Background: a tilting camera head on an underwater vehicle is driven on one side and needs a free bearing on the other. This block is that bearing's stand. Forty a year, always wet.

Datum: the tilt axis and the outer face of the head's hub.
- A 10 mm pin stands 13 mm out from the hub. It runs in a flanged plastic bush, 12 mm outside and 10 mm long in all, with an 18 × 1 mm flange toward the hub and 0.2 mm of play.
- The deck's top is 82 mm below the axis. Two M5 screws come up through it, 22 mm apart fore and aft, 8.7 mm out from the hub's face, with 15 mm to engage.
- A hollow in the float covers the block: stay within 23 mm of the axis above, ahead and behind, and within 20 mm of the hub's face.
- Load: half of a 2.7 kg head, times three in a jerk, so 40 N.

With 40 N to carry, stiffness matters more than strength, and a solid block is the simplest stiff stand. It is milled from acetal, which needs no coating in sea water and holds the pressed bush.

The inner face stands 1.2 mm from the hub: 1 mm for the flange and 0.2 mm of play. From there the block is 15 mm thick, so it ends 16.2 mm out, inside the 20 mm limit, and the deck screws fall at its mid-thickness.

It is 40 mm wide down to the foot, which leaves 6.5 mm of material outside each screw. The top is 18 mm above the axis, with corners rounded to 17 mm to follow the hollow. The 12 mm hole goes right through, so the bush can be pushed out when it is worn. The M5 threads are 17 mm deep, a little more than the screws use.

The model, in build123d:

```python
"""Pivot block. The origin lies on the tilt axis in the block's inner face, 1.2 mm out from the hub; x runs aft, y up and z away from the hub, so FORE points down here."""

from build123d import *

UP = (0, 0, 1)
FORE = (0, -1, 0)
SIDES = (-1, 1)
UNDER = (Align.CENTER, Align.CENTER, Align.MAX)


def spot(x, y, z, way=UP):
    """A place on a face; its z points out of the work."""
    return Plane((x, y, z), x_dir=(0, 1, 0) if abs(way[0]) == 1 else Vector(0, 1, 0).cross(Vector(way)) if abs(way[1]) != 1 else (1, 0, 0), z_dir=way).location


def raised(spots, by):
    return [s * Pos(0, 0, by) for s in spots]


def mirrored(half):
    return half + [(-c[0], *c[1:]) for c in half[::-1]]


UNF, LINK_UNF, TETHER_UNF = 11.11, 12.7, 15.88  # 7/16-20, 1/2-20 and 5/8-18 UNF, the threads of wet-mate bulkhead connectors
UNC = 9.525  # 3/8-16 UNC
GLAND = 10
PITCH = {3: 0.5, 4: 0.7, 5: 0.8, 6: 1, UNC: 1.588, GLAND: 1, UNF: 1.27, LINK_UNF: 1.27, TETHER_UNF: 1.411, 20: 1.5}
DECK_TOP = 345
TILT_Z = 427
PIVOT_T, PIVOT_W = 15, 40
PIVOT_SCREWS = [spot(s * 11, DECK_TOP - TILT_Z, PIVOT_T / 2, FORE) for s in SIDES]


def outline(corners, plane=Plane.XY):
    """A closed sketch through corners (u, v) or (u, v, radius)."""
    area = sum(a[0] * b[1] - a[1] * b[0] for a, b in zip(corners, corners[1:] + corners[:1]))
    with BuildSketch(plane) as sketch:
        Polygon(*[c[:2] for c in corners[::1 if area > 0 else -1]], align=None)
        for u, v, radius in (c for c in corners if len(c) > 2):
            fillet(sketch.vertices().sort_by_distance((u, v, 0))[0], radius)
    return sketch.sketch


def drilled(spots, d, depth, above=0):
    with Locations(*raised(spots, above)):
        Cylinder(d / 2, depth + above, align=UNDER, mode=Mode.SUBTRACT)


def tapped(spots, d, depth, above=0):
    """A blind thread, with the tap drill three pitches deeper."""
    drilled(spots, d, depth, above)
    drilled(spots, round(d - PITCH[d], 1), depth + 3 * PITCH[d])


FLANGED_BUSH_OD = 12  # housing bore

foot = DECK_TOP - TILT_Z
with BuildPart() as block:
    extrude(outline(mirrored([(PIVOT_W / 2, foot), (PIVOT_W / 2, PIVOT_W / 2 - 2, 17)])), PIVOT_T)
    drilled([spot(0, 0, PIVOT_T)], FLANGED_BUSH_OD, PIVOT_T)
    tapped(PIVOT_SCREWS, 5, 17)

result = block.part
```
